- Needed: 100 a year of the part that carries a drone's cruise motor in the end of its tail cone. Datum: the motor's seat; depths run forward from it.
- Motor: 72 across, four M4 threads on a 30 circle, bolted from the front side. It is air-cooled through its base.
- Tail cone: 74 across outside. Bonded in it is a metal ring, bore 68.3, from depth 2.85 to 34.85.
- Four M3 screws come in radially through cone and ring at depth 25, spaced 90°.
- Three motor leads pass forward together in a grommet 14 across.
- Loads: thrust 88 N forward, torque 3.2 N m, and 21 N across at 50 behind the seat at 3.5 g.
- The motor must come out as a unit for service.

A cup that slides into the ring suits this job. It centres the motor, carries heat away, and comes out with it after four screws. It's turned from aluminium bar, then drilled in a jig.

The flange is 74 across, level with the cone, and 3 thick, but 2.85 at the rim outside the spigot. Thrust presses it against the ring's end, so the radial screws carry only torque and side load: 3.2/(4 x 0.034) = 24 N each from torque.

The spigot is 68.2 across, 0.1 less than the ring, and the cup is 30 long overall. That covers the screws at 25. Its wall of 3.6 gives each M3 thread about seven turns.

There are four 14.2 openings on a 46 circle. Three let air through to the motor, and one takes the grommet and the three leads, so no separate lead hole is needed. They lie between the four M4 holes and leave about 7 mm of metal to each.

The part in build123d (millimetres):

```python
"""Pusher mount. The firewall: a cup that slides into the tail ring. z = 0 is the motor's seat, and forward is -z."""

from dataclasses import dataclass
from build123d import *

BOND = 0.15  # glue line
CLEAR_M4 = 4.5
FUSELAGE = (
    (-1215, 37, 263, 337, 2), (-1160, 37, 263, 337, 2), (-1050, 44, 252, 340, 2.2), (-880, 55, 229, 343, 2.4),
    (-700, 74, 196, 347, 2.4), (-550, 93, 160, 353, 2.4), (-400, 109, 124, 359, 2.4), (-250, 117, 102, 363, 2.4),
    (-100, 119, 94, 367, 2.4), (50, 119, 92, 369, 2.4), (200, 117, 94, 363, 2.4), (350, 109, 100, 343, 2.4),
    (470, 96, 111, 312, 2.4), (560, 77, 127, 277, 2.3), (610, 57, 145, 250, 2.2), (638, 35, 164, 227, 2.1),
    (649, 18, 179, 212, 2), (652, 9, 187, 205, 2))
HULL_WALL = 1.2
LINING = HULL_WALL + BOND  # depth of all that is bonded inside the fuselage
TAIL_END = -1195
PUSHER_Z, MOUNT_FLANGE, MOUNT_LENGTH, MOUNT_BORE, MOUNT_SCREWS = 300, 3, 30, 61, 25
MOUNT_STEP = MOUNT_FLANGE - BOND
RING_WALL = 1.5
RING_PLAY = 0.1
GROMMET_HOLE = 14.2


@dataclass(frozen=True)
class Motor:
    """An outrunner along z from its base."""
    d: float
    base: float  # top of the base's skirt
    ring: tuple  # the magnet ring, from and to
    cap: float  # top of the end bell
    seat: float  # where the propeller sits
    shaft: float
    bearing: tuple  # outside diameter, width
    circle: float  # four M4 in the base
    slots: int
    poles: int


CRUISE = Motor(72, 11, (12, 44), 56, 63, 10, (22, 6), 30, 12, 14)  # bearings 6900


def post(d, z0, z1, at=Location()):
    """A cylinder along the z of a place."""
    return at * Solid.make_cylinder(d / 2, z1 - z0, Plane.XY.offset(z0))


def circle_of(d, count=4, start=45):
    return [Rot(0, 0, start + 360 * k / count) * Pos(d / 2, 0) for k in range(count)]


ALONG_X = Rot(0, 90, 0)
MOUNT = Pos(0, TAIL_END - MOUNT_FLANGE, PUSHER_Z) * Rot(90, 0, 0)
RING_D = 2 * (FUSELAGE[0][1] - LINING)
MOUNT_SCREW_PLACES = [MOUNT * Pos(0, 0, -MOUNT_SCREWS) * Rot(0, 0, 90 * k) * ALONG_X * Pos(0, 0, RING_D / 2) for k in range(4)]
RING_BORE = RING_D - 2 * RING_WALL
MOUNT_D = RING_BORE - RING_PLAY
MOUNT_VENTS, MOUNT_VENT_D, MOUNT_CENTRE = circle_of(46, start=0), GROMMET_HOLE, 14

rim, spigot, bore = FUSELAGE[0][1], MOUNT_D / 2, MOUNT_BORE / 2
with BuildPart() as mount:
    with BuildSketch(Plane.XZ):
        Polygon((MOUNT_CENTRE / 2, 0), (rim - 0.5, 0), (rim, -0.5), (rim, -MOUNT_STEP), (spigot, -MOUNT_STEP), (spigot, 1 - MOUNT_LENGTH),
                (spigot - 1, -MOUNT_LENGTH), (bore, -MOUNT_LENGTH), (bore, -MOUNT_FLANGE), (MOUNT_CENTRE / 2, -MOUNT_FLANGE), align=None)
    revolve(axis=Axis.Z)
    with Locations(circle_of(CRUISE.circle)):
        Hole(CLEAR_M4 / 2, MOUNT_FLANGE + 1)
    with Locations(MOUNT_VENTS):
        Hole(MOUNT_VENT_D / 2, MOUNT_FLANGE + 1)
    add([post(3, -8, 0, MOUNT.inverse() * place) for place in MOUNT_SCREW_PLACES], mode=Mode.SUBTRACT)

result = mount.part
```
